Two legs of a caster fork carry a rocking brake leaf between them, and this is the leaf's pivot. The datum is the outer face of one leg.
- Legs: outer faces 57 mm apart, each 2.5 mm thick, with 5.1 mm holes.
- Leaf: two eyes, 1.4 mm thick and 51.4 mm apart over their outer faces, also with 5.1 mm holes. It rocks 7 degrees.
- A return spring with a 5.5 mm bore sits at mid-length, and presses on the pivot with about 130 N while the brake is on.
- Load: about 250 N across the pivot while the brake is on.
- It goes in from one side after leaf and spring are in place, and must never come out. The legs may not be squeezed together.
- 200,000 a year, on mopped floors.

Shear is slight: (250 + 130) / (2 × 19.6) = 9.7 MPa on a 5 mm shank. Bending governs. The eyes sit only 0.3 mm inside the legs, which leaves an arm of 2.25 mm from mid-leg to mid-eye, but the spring presses in the middle of a 54.5 mm span: 125 × 2.25 + 130 × 54.5 / 4 = 2050 N·mm, and 2050 / 12.3 = 167 MPa. Drawn C10C wire yields at about 300 MPa, so 5 mm is enough. The diameter therefore follows the holes, with 0.1 mm of play for the rocking leaf.

The rivet is C10C wire, cold headed and zinc plated. A domed head, 8.6 mm across and 2.2 mm high, bears on one leg. At the other end the tail is hollow, with a 3.8 mm bore, and is rolled out to 7.6 mm. Rolling a thin wall takes far less force than upsetting a solid end, so the legs are not driven together.

The hollow goes only 1 mm into the leg at its wall, and 1.8 mm on the axis. The shank is solid where the leg meets the leaf.

The part in CadQuery (millimetres):

```python
"""Cross rivet."""

import math

import cadquery as cq

FORK_W = 57
RIVET_HEAD_D, RIVET_HEAD_H, RIVET_BORE, ROLL_D, ROLL_H = 8.6, 2.2, 3.8, 7.6, 1.1
RIVET_HOLLOW = 1, 1.8  # the hollow's depth at its wall and on its axis
RIVET_D = 5

d = RIVET_D
grip = FORK_W

# domed head, above a rim 0.5 high
rise = RIVET_HEAD_H - 0.5
dome_r = ((RIVET_HEAD_D / 2) ** 2 + rise**2) / (2 * rise)
half = math.asin(RIVET_HEAD_D / 2 / dome_r) / 2
dome_mid = (dome_r * math.sin(half), RIVET_HEAD_H - dome_r * (1 - math.cos(half)))

end = -grip - ROLL_H

result = (
    cq.Workplane("XZ")
    .moveTo(0, RIVET_HEAD_H)
    .threePointArc(dome_mid, (RIVET_HEAD_D / 2, 0.5))
    .lineTo(RIVET_HEAD_D / 2, 0)
    .lineTo(d / 2, 0)
    .lineTo(d / 2, -grip)
    # rolled end, rounded outside and into the bore
    .lineTo(ROLL_D / 2, -grip)
    .lineTo(ROLL_D / 2, end + 0.7)
    .tangentArcPoint((ROLL_D / 2 - 0.7, end), relative=False)
    .lineTo(RIVET_BORE / 2 + 1, end)
    .tangentArcPoint((RIVET_BORE / 2, end + 1), relative=False)
    .lineTo(RIVET_BORE / 2, RIVET_HOLLOW[0] - grip)
    .lineTo(0, RIVET_HOLLOW[1] - grip)
    .close()
    .revolve(360, (0, 0, 0), (0, 1, 0))
)
```
